In a short circuit the three busbars of a distribution board are forced sideways against each other, and a brace at three places along them, from behind, must keep them in position. The bars are 20 mm wide, 5 mm thick and centred 35 mm apart, a copper link lies on the front face of one outer bar right at the brace, its M5 screw runs through the middle of that bar and stands 0.2 mm out of the back, and the middle bar has an M4 thread on the brace's centre line. The brace may reach 70 mm to either side of that line and 60 mm behind the bars, must insulate 230 V between phases beside warm copper, and takes an estimated 2.2 kN at the fault's peak; the yearly need is 6,000.

Because the forces act between the bars, the brace only has to tie them to each other, not to the frame. It is a comb with three slots. SMC suits it: a glass-reinforced thermoset that insulates and doesn't soften on warm copper. It is compression moulded, and the cavity forms the slots, so nothing is machined.

The slots are 20.4 mm wide at the mouth, which lets the comb go on by hand with 0.2 mm beside each bar. The teeth rise 4.5 mm, 0.5 mm less than the bars, so the links still seat on copper. On flat floors the comb couldn't lie against all three bars, as the tip of the link's screw would run 0.2 mm into one of them. Each outer floor therefore has a recess 7 mm across and 1 mm deep at its centre, which leaves 0.8 mm under the tip; with one on both sides, the comb fits either way round.

The weakest teeth are the outer ones, about 11.6 x 11.6 mm at the root: 2,200 / 135 = 16 MPa in shear. The load meets the teeth off the spine's middle and bends it too, so the spine is 20 mm deep.

One M4 screw through a 4.7 mm hole holds the comb to the middle bar. The outer bars need only the slots, since they push sideways. All walls have 0.6° of draft.

The part in CadQuery (millimetres):

```python
"""Bus brace. A comb that ties the three bars together. At the 52.5 kA peak of a 25 kA fault it takes 2.2 kN, the bars bend with 125 MPa at most, and an insulator takes 0.3 kN."""

from math import radians, tan
import cadquery as cq

PHASE_PITCH = 35
PHASES = (-PHASE_PITCH, 0, PHASE_PITCH)
BAR_W = 20
BAR_T = 5
BRACE_L = 114
BRACE_T = 12
BRACE_D = 20
BRACE_HOLE = 4.7
TIP_RECESS_D = 7
TIP_RECESS_H = 1
DRAFT = 0.6

brace = (
    cq.Workplane("XY", origin=(0, 0, -BRACE_D))
    .placeSketch(cq.Sketch().rect(BRACE_L, BRACE_T).vertices().fillet(2))
    .extrude(BRACE_D + BAR_T - 0.5, taper=DRAFT)
)

# Slots for the bars, narrower at the floor by the draft
top = BAR_W / 2 + 0.2
floor = top - BAR_T * tan(radians(DRAFT))
for x in PHASES:
    slot = (
        cq.Workplane("XZ")
        .polyline([(x - floor, 0), (x + floor, 0), (x + top, BAR_T), (x - top, BAR_T)])
        .close()
        .extrude(BRACE_T, both=True)
    )
    brace = brace.cut(slot)

# Drafted recesses in the outer floors, for the tip of the link's screw
for x in (-PHASE_PITCH, PHASE_PITCH):
    recess = (
        cq.Workplane("XY")
        .workplane(invert=True)
        .center(x, 0)
        .circle(TIP_RECESS_D / 2)
        .extrude(TIP_RECESS_H, taper=DRAFT)
    )
    brace = brace.cut(recess)

# Drafted screw hole, from the floor of the middle slot down
hole = (
    cq.Workplane("XY")
    .workplane(invert=True)
    .circle(BRACE_HOLE / 2)
    .extrude(BRACE_D, taper=DRAFT)
)

result = brace.cut(hole)
```
